- Job: the pivot of a suitcase hinge. Each case has two, so 40,000 are needed a year.
- Neighbours: two steel leaves with interleaved curls. Together they form a barrel 37 mm long, 5.7 mm outside and 3.3 mm in the bore. The leaves need up to 0.3 mm of end play.
- Load: about 125 N across the barrel when someone pushes the open lid backwards.
- The upright case rests on the barrels, so nothing may stand out beyond their outside diameter.
- Fitting: it goes in from one end once both halves are together, and must then stay for good. The other end can be reached with a tool.
- Surroundings: showers, wet floors, thousands of openings.

Load hardly matters here: 125 N on one section of a 3 mm pin is 18 MPa in shear. The 3.3 mm bore sets the diameter, with 0.3 mm of play for stamped curls.

Staying in place matters more. The pin is cold-headed from soft steel wire, C10C, with one head formed beforehand and the far end peened in the hinge. A harder steel would resist the peening.

As set, both heads are 4.5 mm across and 0.9 mm thick. That is wider than the bore, yet inside the 5.7 mm barrel, so the case never stands on a head. The heads are 37.3 mm apart, which leaves the 37 mm barrel its 0.3 mm of end play.

Brass plating slows rust.

The model, in CadQuery:

```python
"""Hinge pin."""

import cadquery as cq

PLAY = 0.3
LEAF_W = 37
PIN_D = 3

diameter = PIN_D
width = LEAF_W

result = (
    cq.Workplane("XY")
    .cylinder(width + PLAY, diameter / 2)
    .faces(">Z")
    .workplane()
    .circle(0.75 * diameter)
    .extrude(0.3 * diameter)
    .faces("<Z")
    .workplane()
    .circle(0.75 * diameter)
    .extrude(0.3 * diameter)
    .faces("<Z or >Z")
    .edges()
    .fillet(0.15 * diameter)
)
```
